Behind an opening in a robot's 2 mm aluminium nose sits a 3 mm acrylic window, and something must hold it there and keep the rain out. The opening is 290 x 104 mm with 42 mm corners. The window is 306 x 120 mm with 50 mm corners, centred on it, so it overlaps by 8 mm all round, and it weighs about 0.12 kg. No screw may show. The robot runs between -20 and 45 °C and bumps over slab edges. Fifty windows are fitted each year.

Acrylic shrinks more than aluminium. From 20 °C down to -20 °C the difference is about 47 millionths per kelvin, which over half the window's length is 47e-6 x 40 x 153 = 0.3 mm at each end. A stiff glue line would load the acrylic's edge, so I choose double-sided foam tape, 1 mm thick, which takes 0.3 mm in shear.

The outside follows the window. The inside stays 1 mm back from the opening, so a slightly misplaced tape doesn't show. The band is 7 mm wide with about 5,200 mm² of bond; even a 10 g jolt puts only 12 N on it.

Cut by laser as one closed ring, it has no joint for water to enter.

CAD program (CadQuery, mm):

```python
"""Window tape."""

import cadquery as cq

WINDOW_W = 290
WINDOW_H = 104
WINDOW_R = 42
WINDOW_LAP = 8
TAPE = 1


def window_prism(lap):
    return (
        cq.Workplane("XY")
        .workplane(offset=-TAPE)
        .rect(WINDOW_W + 2 * lap, WINDOW_H + 2 * lap)
        .extrude(TAPE)
        .edges("|Z")
        .fillet(WINDOW_R + lap)
    )


result = window_prism(WINDOW_LAP).cut(window_prism(1))
```
